To lay a cable into an open lug, a crew slides out the nut with its screw. Both must stay attached to the lug so that they cannot fall into a live box. We want one part that does this and fits without tools.

- Lug: 30 mm long and 36 mm wide. Small holes, 3.2 mm square, run through its walls lengthwise, 13.5 mm from the middle and 34.4 mm above its foot.
- Nut: 28 mm long, top face 51.5 mm above the foot. It slides 29 mm along the lug before it is clear.
- Screw: 12 mm thread. Its head comes down to 54.3 mm above the foot.
- With the nut in place, the part should hold it in the middle of the lug.
- Free room: 7.5 mm beside the lug, 2.2 mm beyond each end.
- The part sits among 600 V terminals, so it must insulate and resist flame.
- There are eight lugs in a socket: 160,000 a year.

Clip and tether are moulded as one piece in unfilled nylon 6, in a flame-retardant grade rated UL 94 V-0. It insulates, and it bends where a glass-filled grade would crack.

The clip is a bow, 2 mm thick and 8 mm high, along one side of the lug. It bulges 3 mm away from the wall, so it can flex while its two ends snap over the lug. A barb at each end enters a hole in the wall by 1 mm. The clip takes 5 mm beside the lug and 2 mm beyond each end.

A stalk rises from the bow to the level of the nut's top. From it a strap, 1 mm thick and 2.5 mm high, runs in a hairpin to an eye with a 12.5 mm bore round the screw. The eye lies between nut and screw head.

The hairpin holds about 30 mm of free strap. With the nut slid 29 mm clear, the eye's edge is about 28 mm from the stalk, so the strap reaches. Inside the lug, the strap pulls the nut toward the middle, but too weakly to hold it there. In damp nylon, with a modulus of about 1,000 N/mm², it gives about 0.08 N per mm. Nut and screw weigh about 45 g, or 0.44 N, and the lugs stand upright in the box, so the nut can hang some 5 mm low. The clip as drawn misses this need by that much. Each end of the bow must get an upright finger, 1 mm thick, 2 mm wide and free over 6.5 mm up to a nib. The nib, sloped at 45 degrees on both sides, reaches 0.8 mm in front of the tongue along the nut's side. To pass, the nut must bend the finger aside with 1,000 × 2 × 1³ / (4 × 6.5³) × 0.8 = 1.5 N, over three times its weight with the screw. So it stays within 2 mm of the middle, yet a hand slides it out easily. Until the clip has these fingers, the crew must push the nut back to the middle before tightening the screw.

CAD program (FreeCAD, mm):

```python
"""Lug clip. Sprung bow that stays snapped on the lug. Its tether pulls the slide nut toward the middle, and keeps it when it is slid out to lay a conductor in.

x and y run from the lug's middle; z = 0 is the bow's lower edge, 33 above the lug's foot."""

import math

import FreeCAD as App
import Part
from FreeCAD import Vector

LUG_L = 30
CHEEK_W = 36
NUT_Z = 39.5
NUT_H = 12
SCREW_D = 12
CLIP_Z, CLIP_H, CLIP_T, BARB_X, BARB_W, BARB_L = 33, 8, 2, 13.5, 2.8, 1
TETHER_Z, TETHER_H, TETHER_T, EYE_D = NUT_Z + NUT_H + 0.2 - CLIP_Z, 2.5, 1, 16
TAPER = 0.6


def drafted(corners, height):
    """Prism on a polygon from corners (x, y) or (x, y, radius), anticlockwise, with its sides leaning in by TAPER."""
    inset = height * math.tan(math.radians(TAPER))
    up = Vector(0, 0, height)
    points = [Vector(c[0], c[1], 0) for c in corners]
    foot, head, faces, ends = [], [], [], []
    for i, p in enumerate(points):
        r = corners[i][2] if len(corners[i]) == 3 else 0
        before = (p - points[i - 1]).normalize()
        after = (points[(i + 1) % len(points)] - p).normalize()
        turn = before.cross(after)
        # normals into the polygon
        n1, n2 = Vector(0, 0, 1).cross(before), Vector(0, 0, 1).cross(after)
        mitre = (n1 + n2) * (1 / (1 + n1.dot(n2)))
        foot_arc, head_arc = [], []
        if r or turn.z < 0:
            # rounded and re-entrant corners are cones
            centre = p + mitre * r
            middle = (n1 + n2).normalize()
            f1, f2 = centre - n1 * r, centre - n2 * r
            h1, h2 = centre + n1 * (inset - r) + up, centre + n2 * (inset - r) + up
            angle = math.degrees(before.getAngle(after))
            faces.append(Part.makeLine(f1, h1).revolve(centre, turn, angle))
            head_arc = [Part.Arc(h1, centre + middle * (inset - r) + up, h2).toShape()]
            if r:
                foot_arc = [Part.Arc(f1, centre - middle * r, f2).toShape()]
        else:
            f1 = f2 = p
            h1 = h2 = p + mitre * inset + up
        ends.append((f1, f2, h1, h2, foot_arc, head_arc))
    for (_, f1, _, h1, foot_arc, head_arc), (f2, _, h2, *_) in zip(ends, ends[1:] + ends[:1]):
        foot += [*foot_arc, Part.makeLine(f1, f2)]
        head += [*head_arc, Part.makeLine(h1, h2)]
        faces.append(Part.Face(Part.makePolygon([f1, f2, h2, h1, f1])))
    faces += [Part.Face(Part.Wire(foot)), Part.Face(Part.Wire(head))]
    shell = Part.makeShell(faces)
    shell.sewShape()
    return Part.makeSolid(shell)


def tether_plan():
    """A strap in a hairpin, with an eye round the lug's screw."""
    root, inner = CHEEK_W / 2 + 3.5, (EYE_D - TETHER_T) / 2
    outer = root - 3
    h, bend, eye = TETHER_T / 2, 1.5, EYE_D / 2 + 0.1
    mid, radius = (inner + outer) / 2, (outer - inner) / 2
    diag = math.sqrt(0.5)

    def line(a, b):
        return Part.makeLine(Vector(*a, 0), Vector(*b, 0))

    def arc(a, b, c):
        return Part.Arc(Vector(*a, 0), Vector(*b, 0), Vector(*c, 0)).toShape()

    eye_start = (inner - h, math.sqrt(eye**2 - (inner - h)**2))
    eye_end = (inner + h, math.sqrt(eye**2 - (inner + h)**2))
    bend_x = outer + bend
    return Part.Face(Part.Wire([
        line(eye_end, (inner + h, 7)),
        arc((inner + h, 7), (mid, 7 + radius - h), (outer - h, 7)),
        line((outer - h, 7), (outer - h, bend)),
        arc((outer - h, bend), (bend_x - (bend + h) * diag, bend - (bend + h) * diag), (bend_x, -h)),
        line((bend_x, -h), (root, -h)),
        line((root, -h), (root, h)),
        line((root, h), (bend_x, h)),
        arc((bend_x, h), (bend_x - (bend - h) * diag, bend - (bend - h) * diag), (outer + h, bend)),
        line((outer + h, bend), (outer + h, 7)),
        arc((outer + h, 7), (mid, 7 + radius + h), (inner - h, 7)),
        line((inner - h, 7), eye_start),
        arc(eye_start, (-eye, 0), eye_end),
    ]))


y, wall, tip, catch, t = LUG_L / 2, CHEEK_W / 2, BARB_X - BARB_W / 2, BARB_X + BARB_W / 2, CLIP_T
half = [(wall + 3, y - 6), (wall, y - 2), (wall, y), (tip - 0.1, y), (tip - 0.1, y + t, 0.8), (wall + t, y + t, 2), (wall + t, y - 1.4), (wall + 3 + t, y - 5.4, 4)]
bow = drafted([(cx, -cy, *r) for cx, cy, *r in half] + half[::-1], CLIP_H)

barb = drafted([(catch, y - BARB_L), (catch, y + 1), (tip, y + 1), (tip, y + 0.2), (catch - 0.7, y - BARB_L)], BARB_W)
barbs = [barb, barb.mirror(Vector(0, 0, 0), Vector(0, 1, 0))]

stalk = drafted([(wall + 3, -2.5), (wall + 3 + t, -2.5), (wall + 3 + t, 2.5), (wall + 3, 2.5)], TETHER_Z + TETHER_H)

tether = tether_plan().extrude(Vector(0, 0, TETHER_H)).translated(Vector(0, 0, TETHER_Z))
tether = tether.cut(Part.makeCylinder(SCREW_D / 2 + 0.25, TETHER_H, Vector(0, 0, TETHER_Z)))

result = bow.multiFuse([*barbs, stalk, tether]).removeSplitter()
Part.show(result)
```
